This is the rear half of a toy robot's left shoulder pad, which encloses the top of the arm and swings with it; distances are in mm out along the shoulder's axis from the torso, and from that axis. It meets the front half in a plane through the axis, where the pad is 24 across at the inner end, 26.8 at its widest and closed 21.6 out; the arm has a disc of radius 11.8 with its face 2.1 out, a hub of radius 4.5 on it, and a link, 9.4 wide and 7 thick, that starts 7.6 above the axis and leaves downward with its middle 10.5 out. A post of the front half, 4.4 thick, passes through the link and ends 3.5 behind the plane, 11 out and 4 above the axis; a child who turns the arm by its pad brings about 80 mNm, and 100,000 are needed a year.

The half shell only has to grip the arm and look clean from the front, so it is a 1.5 mm ABS moulding, drawn rearward, and its one screw goes in from behind.

- The screw lies in a notch of the rear, open to the outer end. The notch's floor is 1.5 mm thick and bears on the front half's post, 3.5 mm behind the seam. A short screw therefore reaches, although the pad bulges more than 15 mm to the rear.
- A slot in the lower edge fits round the link, with 0.1 mm of play at its rear, and a half bore fits the hub. The slot passes the 80 mNm to the arm, so the screw only holds the halves together.
- The slot's walls lean 4°, because core and cavity shut on each other there.
- The inner end falls away slightly from the hub, which gives it draft.

CAD program (FreeCAD, mm):

```python
"""Left pad back. Z runs outward along the shoulder's axis from the torso, X down the arm and Y to the rear."""

import math
import FreeCAD as App
import Part
from FreeCAD import Vector

WALL = 1.5
RIB = 1.1
DRAFT = 0.7  # degrees, on posts, ribs and pockets
LEAN = 1.2  # degrees, on the flanks of sculpted bodies
SHUT_OFF = 4  # degrees, on windows in which the core shuts on the cavity
PLAY = 0.1
FAR = 60  # a length that passes through any shell
CLEAR_R = 1.15
PAD = ((-1, 11.5, 11.5, 13.5, 2, 2.4), (3, 13, 13, 15.2, 2, 2.4), (6.4, 13.4, 13.4, 15.6, 2, 2.4), (10, 12.9, 12.9, 15, 2, 2.4),
       (14, 11, 11, 13, 2, 2.3), (17, 8.1, 8.1, 9.8, 2, 2.2), (18.8, 4.6, 4.6, 5.8, 2, 2.1), (19.5, 1.5, 1.5, 2, 2, 2))
ARM_STEM_R = 4.5
PAD_FROM = 2.1
LINK_MID, LINK_W, LINK_T, LINK_L = 10.5, 9.4, 7, 24  # its middle along the shoulder's axis; width, thickness, length to the elbow
PAD_SCREW = (-4, 11)


def tan(degrees):
    return math.tan(math.radians(degrees))


def polar(radius, degrees, about=(0, 0)):
    return (about[0] + radius * math.cos(math.radians(degrees)), about[1] + radius * math.sin(math.radians(degrees)))


def box(x0, x1, z0, z1, radius, y):
    """A rectangle with round corners, upright at y."""
    centres = ((x1 - radius, z1 - radius), (x0 + radius, z1 - radius), (x0 + radius, z0 + radius), (x1 - radius, z0 + radius))
    arcs = []
    for k, centre in enumerate(centres):
        points = [polar(radius, 90 * k + turn, centre) for turn in (0, 45, 90)]
        arcs.append([Vector(x, y, z) for x, z in points])
    edges = []
    for k, arc in enumerate(arcs):
        edges.append(Part.Arc(*arc).toShape())
        edges.append(Part.LineSegment(arc[2], arcs[(k + 1) % 4][0]).toShape())
    return Part.Wire(edges)


def slab(outline, start, end, draft=DRAFT):
    """An outline (x0, x1, z0, z1, radius), drawn at y = start, that narrows toward y = end."""
    x0, x1, z0, z1, radius = outline
    d = abs(end - start) * tan(draft)
    return Part.makeLoft([box(x0, x1, z0, z1, radius, start),
                          box(x0 + d, x1 - d, z0 + d, z1 - d, radius - d, end)], True, True)


def even(rows, count):
    """Rows at even steps, on curves that pass through the given ones and never overshoot them."""
    steps = [math.hypot(b[0] - a[0], max(abs(v - u) for u, v in zip(a[1:5], b[1:5]))) for a, b in zip(rows, rows[1:])]
    rates = [[(v - u) / h for u, v in zip(a, b)] for a, b, h in zip(rows, rows[1:], steps)]
    slopes = [rates[0], *([2 * p * q / (p + q) if p * q > 0 else 0 for p, q in zip(a, b)] for a, b in zip(rates, rates[1:])), rates[-1]]
    out = []
    for i in range(count):
        s, k = i * sum(steps) / (count - 1), 0
        while k < len(steps) - 1 and s > steps[k]:
            s, k = s - steps[k], k + 1
        t, h = s / steps[k], steps[k]
        out.append([(1 + 2 * t) * (1 - t) ** 2 * a + t * (1 - t) ** 2 * h * p + t * t * (3 - 2 * t) * b + t * t * (t - 1) * h * q
                    for a, b, p, q in zip(rows[k], rows[k + 1], slopes[k], slopes[k + 1])])
    return out


def closed_curve(points):
    curve = Part.BSplineCurve()
    curve.interpolate(Points=points, PeriodicFlag=True, Parameters=[float(k) for k in range(len(points) + 1)])
    return Part.Wire([curve.toShape()])


def ring(z, left, right, front, back, middle, *fullness, count=36):
    """Points round one section: four quarters of superellipses, each with its draft."""
    points = []
    for k in range(count):
        c, s = polar(1, 360 * ((k + 0.5) / count + 1 / 6))
        n = fullness[(0 if c > 0 else 1) if s > 0 else (3 if c > 0 else 2)]
        r = (abs(c) ** n + abs(s) ** n) ** (-1 / n)
        a, b = right if c > 0 else left, back if s > 0 else front
        points.append(Vector(c * r * (a - tan(LEAN) * abs(s * r) * b), middle + s * r * (b - tan(LEAN) * abs(c * r) * a), z))
    return points


def sculpted(rows, inset, count=24):
    """A smooth body along Z through rows (z, left, right, front, back, middle, four fullnesses), or the one that lies inset under its face."""
    rings, wires = [ring(*row) for row in even(rows, count)], []
    for i, points in enumerate(rings):
        below, above, sunk = rings[max(i - 1, 0)], rings[min(i + 1, count - 1)], []
        for k, point in enumerate(points):
            out = (points[(k + 1) % len(points)] - points[k - 1]).cross(above[k] - below[k]).normalize()
            sunk.append(point - out * inset)
        if i in (0, count - 1):
            height = sum(p.z for p in sunk) / len(sunk)
            sunk = [Vector(p.x, p.y, height) for p in sunk]
        wires.append(closed_curve(sunk))
    return Part.makeLoft(wires, True, False, False, 8)


def upright(rows, inset=0, count=24):
    return sculpted(tuple((z, half, half, front, back, 0, m, m, n, n) for z, half, front, back, n, m in rows), inset, count)


def under(at, start=0, slope=DRAFT):
    """All that lies under a very flat pyramid, which has the frame's height at the radius start: a face with draft to both halves of a mould."""
    reach = 150
    corners = [Vector(*polar(reach, 90 * k), -reach * tan(slope)) for k in range(4)]
    base = Part.makePolygon(corners + corners[:1])
    body = Part.makeLoft([base, Part.Vertex(0, 0, 0)], True, True)
    body = body.fuse(Part.Face(base).extrude(Vector(0, 0, -reach)))
    offset = App.Placement(Vector(0, 0, start * tan(slope)), App.Rotation())
    return body.transformed((at * offset).toMatrix())


def level(z):
    """A level frame that looks down."""
    return App.Placement(Vector(0, 0, z), App.Rotation(Vector(1, 0, 0), 180))


def pad_body(inset=0):
    body = upright(PAD, inset, 16).translated(Vector(0, 0, PAD_FROM))
    return body.common(under(level(PAD_FROM + inset), ARM_STEM_R))


IN_FRONT = Part.makeBox(500, 250, 500, Vector(-250, -250, -250))


def link_bar(grow, top, draft):
    """The rear half of the link, with draft to the rear."""
    depth = LINK_T / 2 + grow
    half = LINK_W / 2 + grow + depth * (tan(draft) - tan(DRAFT))
    return slab((top, LINK_L + LINK_T, LINK_MID - half, LINK_MID + half, 1.5), 0, depth, draft)


def pad_seam_holes():
    stem = Part.makeCylinder(ARM_STEM_R + PLAY, FAR + PAD_FROM + WALL + 0.5, Vector(0, 0, -FAR))
    return [stem, link_bar(PLAY, 5, SHUT_OFF)]


def pad_notch(grow=0):
    """The recess in the pad's rear, in which its screw lies."""
    outline = (PAD_SCREW[0] - 2.9 - grow, PAD_SCREW[0] + 2.9 + grow, PAD_SCREW[1] - 2.6 - grow, 30, 0.6 + grow)
    return slab(outline, 18, LINK_T / 2 + WALL - grow * WALL / RIB)


def pad_half(cut):
    shell = pad_body().cut([cut, pad_body(WALL)])
    return shell.cut(pad_seam_holes())


def make_left_pad_back():
    shell = pad_half(IN_FRONT)
    # the notch's walls end inside the pad's wall
    shell = shell.fuse(pad_notch(RIB).common(pad_body(WALL / 2)))
    screw_hole = Part.makeCylinder(CLEAR_R, WALL, Vector(PAD_SCREW[0], LINK_T / 2, PAD_SCREW[1]), Vector(0, 1, 0))
    return shell.cut([pad_notch(), screw_hole])


result = make_left_pad_back()
Part.show(result)
```
